This body straps a wrist-tugging device to the forearm. Datum: middle of its top face, x across the arm, y toward the elbow, depth toward the skin.
- Forearm radius 37, axis 69 deep, with a 3 mm pad; 25 mm strap at y 4, 2.5 mm thick at its hook end.
- Power bank 92 x 58 x 13, corners R6, flush with the top; four foam pads 30 x 7 x 1.5, squeezed to 1.
- Cover plate, 2 thick: M2.5 inserts at (±41, ±33).
- Controller 52 x 48, underside 25.4 deep, screws at (±22.5, ±20.5); USB access at the hand end, 18.5 deep.
- Slide switch at the elbow end: x -5, 19 deep, screws 17 apart.
- Leads enter both sides at y 16.5. The body fits between servos 93.8 apart.
- Safety cord at (0, -32): passes a 5.8 mm hole in the plate, pulls 70 N sideways, ends in a 4 x 7 buffer with bead and knot.
- Five a year.

Hollow rails, an undercut bay and cross slots would need a costly mould, so at five a year the cuff is printed in PA12 powder. Walls are 1.4 mm, or 0.9 mm behind the pads, and the hollow rails open into the bay so that powder runs out.

The bed leaves 0.5 mm round the power bank. Half-millimetre seats hold the pads, and ribs on the elbow-side rail face two of them. The rails' ends hook round the bank's corners.

The cord leaves through a guide 4.8 mm across and 2.5 mm high, so it clears the plate's hole by 0.5 mm. At its root, 70 N x 2.5 mm / 10.8 mm³ gives 16 MPa. Its mouth is flared at R1.6 to spare the cord. The buffer's pocket opens toward the bed, where the power bank shuts it.

The arm side is hollowed to R40 for the pad. The strap runs round 6.5 mm bars, with 3.25 mm inside each for its hook end.

The part in FreeCAD (millimetres):

```python
"""Cuff."""

import FreeCAD as App
import Part
from FreeCAD import Vector

PLATE_W = 74
PLATE_T = 2
PLATE_SCREWS = [(sx * 41, sy * 33) for sx in (-1, 1) for sy in (-1, 1)]
M2_WIDE = 2.4
PRINT_GAP = 0.5
BANK_L = 92
BANK_W = 58
BANK_H = 13
BANK_R = 6
CUFF_L, CUFF_W, CUFF_H, CUFF_R, CUFF_WALL = BANK_L, PLATE_W, 38, 3, 1.4
LEDGE_Z, BAY_MOUTH = -BANK_H - PRINT_GAP, (70, 50)
BANK_PAD = (30, 7, 1.5)
PAD_SEAT = 0.5
LEDGE_PAD_X, LEDGE_PAD_Y, RAIL_PAD_X, RIB_X, RIB_W = 39.5, -8, 20, 30, 6
ARM_R, ARM_DEPTH = 37, 69
PAD_T = 3
INSERT_HOLE, INSERT_L = 3.5, 4  # the hole that the stock M2.5 insert asks for, 0.5 under its knurl
WIRE_GAP_Y, WIRE_GAP = 16.5, (15, 9.5)
STRAP_Y = 4
BAR_X, BAR_DEPTH, BAR_D = 41, 34.5, 6.5
SLOT_W, SLOT_X, SLOT_DEPTH = 27, 34.5, 28
SWITCH_X, SWITCH_DEPTH, SWITCH_PITCH, SWITCH_TRAVEL = -5, 19, 17, 3
KNOB_W = 2.4
CONTROL_W = 48
CONTROL_DEPTH = 25.4
CONTROL_SCREWS = [(sx * 22.5, sy * 20.5) for sx in (-1, 1) for sy in (-1, 1)]
CONTROL_PILOT = 1.7
PROGRAM_PORT, PROGRAM_DEPTH = (13, 11), 18.5  # for a USB mini-B plug
GUIDE_AT, GUIDE_D, GUIDE_H, GUIDE_BORE, GUIDE_MOUTH = (0, -32), 4.8, PLATE_T + 0.5, 1.2, 1.6  # the safety cord's bell-mouthed guide, which stands through the plate
BUFFER_D = 4
BUFFER_POCKET = (BUFFER_D + 2 * PRINT_GAP, 10.2)
X, Y, Z = Vector(1, 0, 0), Vector(0, 1, 0), Vector(0, 0, 1)


def block(l, w, h, at, r=0, axis=Z):
    """Box that stands centred on a point, with its edges along the axis rounded."""
    box = Part.makeBox(l, w, h, at - Vector(l / 2, w / 2, 0))
    if not r:
        return box
    return box.makeFillet(r, [e for e in box.Edges
                              if e.tangentAt(e.FirstParameter).cross(axis).Length < 1e-6])


wall, hollow_r = CUFF_WALL, ARM_R + PAD_T
on_arm = Vector(0, -CUFF_W / 2, -ARM_DEPTH)
tips = [Vector(side * CUFF_L / 2, STRAP_Y, -CUFF_H) for side in (-1, 1)]
slot_l, slot_h = 2 * (CUFF_L / 2 - SLOT_X), CUFF_H - SLOT_DEPTH

# Controller bay, which runs on under the ledge and up into both rails
bay = block(CUFF_L - 2 * wall, CUFF_W - 2 * wall, CUFF_H + LEDGE_Z - 2 * wall,
            Vector(0, 0, -CUFF_H + wall), CUFF_R - wall)
mouth = block(*BAY_MOUTH, wall, Vector(0, 0, LEDGE_Z - wall), 2)
rail_in, rail_out = BANK_W / 2 + PRINT_GAP + wall, CUFF_W / 2 - wall
rails = [block(2 * PLATE_SCREWS[-1][0] - 2 * INSERT_HOLE - 2, rail_out - rail_in, -LEDGE_Z,
               Vector(0, side * (rail_in + rail_out) / 2, LEDGE_Z - wall), 1) for side in (-1, 1)]
bay = bay.multiFuse([mouth, *rails]).removeSplitter()
bay = bay.cut(block(BUFFER_POCKET[0] + 2 * wall, CUFF_W - BANK_W, -LEDGE_Z, Vector(*GUIDE_AT, LEDGE_Z)))
bay = bay.cut(Part.makeCylinder(hollow_r + wall, CUFF_W, on_arm, Y))
for tip in tips:
    bay = bay.cut(block(slot_l + 2 * wall, SLOT_W + 2 * wall, slot_h + wall, tip))
for x, y in CONTROL_SCREWS:
    bay = bay.cut(Part.makeCylinder(2.75, CUFF_H, Vector(x, y, -CONTROL_DEPTH - CUFF_H)))
bay = bay.removeSplitter()

cuff = block(CUFF_L, CUFF_W, CUFF_H, Vector(0, 0, -CUFF_H), CUFF_R)
cuff = cuff.makeFillet(1.5, [e for e in cuff.Edges if abs(e.CenterOfMass.z + CUFF_H) < 1e-3])
cuff = cuff.cut(Part.makeCylinder(hollow_r, CUFF_W, on_arm, Y))

# Bed for the power bank; the rails' ends hook round its corners
bed = block(BANK_L + 2 * PRINT_GAP, BANK_W + 2 * PRINT_GAP, -LEDGE_Z, Vector(0, 0, LEDGE_Z), BANK_R + PRINT_GAP)
bed = bed.fuse(block(CUFF_L + 2, BANK_W - 4, -LEDGE_Z, Vector(0, 0, LEDGE_Z))).removeSplitter()
cuff = cuff.cut(bed).cut(bay)

# Seats for its pads, and two ribs with a lead-in on the elbow-side rail
pad_l, pad_w = BANK_PAD[0] + PRINT_GAP, BANK_PAD[1] + PRINT_GAP
crest, root = BANK_W / 2, BANK_W / 2 + PRINT_GAP
for side in (-1, 1):
    cuff = cuff.cut(block(pad_w, pad_l, PAD_SEAT, Vector(side * LEDGE_PAD_X, LEDGE_PAD_Y, LEDGE_Z - PAD_SEAT)))
    cuff = cuff.cut(block(pad_l, PAD_SEAT, pad_w,
                          Vector(side * RAIL_PAD_X, -root - PAD_SEAT / 2, -BANK_H / 2 - pad_w / 2)))
for side in (-1, 1):
    x = side * RIB_X - RIB_W / 2
    profile = [Vector(x, y, z) for y, z in
               ((crest, LEDGE_Z), (root, LEDGE_Z), (root, -1), (crest, -3), (crest, LEDGE_Z))]
    cuff = cuff.fuse(Part.Face(Part.makePolygon(profile)).extrude(Vector(RIB_W, 0, 0)))

# The safety cord's guide, and under it the buffer's pocket, which the power bank shuts
cuff = cuff.fuse(Part.makeCylinder(GUIDE_D / 2, GUIDE_H, Vector(*GUIDE_AT, 0))).removeSplitter()
cuff = cuff.cut(Part.makeCylinder(GUIDE_BORE / 2, GUIDE_H + wall, Vector(*GUIDE_AT, -wall)))
cuff = cuff.makeFillet(GUIDE_MOUTH, [e for e in cuff.Edges
                                     if isinstance(e.Curve, Part.Circle)
                                     and abs(e.Curve.Radius - GUIDE_BORE / 2) < 1e-3
                                     and abs(e.CenterOfMass.z - GUIDE_H) < 1e-3])
pocket_w, pocket_h = BUFFER_POCKET
pocket = Part.makeCylinder(pocket_w / 2, pocket_h, Vector(*GUIDE_AT, -wall - pocket_h))
pocket = pocket.fuse(block(pocket_w, pocket_w, pocket_h,
                           Vector(GUIDE_AT[0], GUIDE_AT[1] + pocket_w / 2, -wall - pocket_h))).removeSplitter()
cuff = cuff.cut(pocket)

# A gap in each side for the leads
cuff = cuff.cut(block(CUFF_L, WIRE_GAP[0], 2 * WIRE_GAP[1], Vector(0, WIRE_GAP_Y, LEDGE_Z - WIRE_GAP[1]), 2, X))

# Strap slots, each with a round bar
for tip in tips:
    cuff = cuff.cut(block(slot_l, SLOT_W, slot_h, tip))
for side in (-1, 1):
    cuff = cuff.fuse(Part.makeCylinder(BAR_D / 2, SLOT_W + wall,
                                       Vector(side * BAR_X, STRAP_Y - (SLOT_W + wall) / 2, -BAR_DEPTH), Y))

# Slide switch in the elbow end
cuff = cuff.cut(block(KNOB_W + SWITCH_TRAVEL + 1, wall, KNOB_W + 1,
                      Vector(SWITCH_X, CUFF_W / 2 - wall / 2, -SWITCH_DEPTH - (KNOB_W + 1) / 2), 0.5, Y))
for side in (-1, 1):
    cuff = cuff.cut(Part.makeCylinder(M2_WIDE / 2, wall,
                                      Vector(SWITCH_X + side * SWITCH_PITCH / 2, CUFF_W / 2 - wall, -SWITCH_DEPTH), Y))

# Port to the microcontroller's USB socket, through the hand end and its ledge
cuff = cuff.cut(block(PROGRAM_PORT[0], (CUFF_W - CONTROL_W) / 2, PROGRAM_PORT[1],
                      Vector(0, -(CUFF_W + CONTROL_W) / 4, -PROGRAM_DEPTH - PROGRAM_PORT[1] / 2), 0.5, Y))

for x, y in PLATE_SCREWS:
    cuff = cuff.cut(Part.makeCylinder(INSERT_HOLE / 2, INSERT_L + 1.5, Vector(x, y, -INSERT_L - 1.5)))
    cuff = cuff.cut(Part.makeCone(INSERT_HOLE / 2, INSERT_HOLE / 2 + 0.3, 0.3, Vector(x, y, -0.3)))
for x, y in CONTROL_SCREWS:
    cuff = cuff.cut(Part.makeCylinder(CONTROL_PILOT / 2, 6.5, Vector(x, y, -CONTROL_DEPTH - 6.5)))

result = cuff.removeSplitter()
Part.show(result)
```
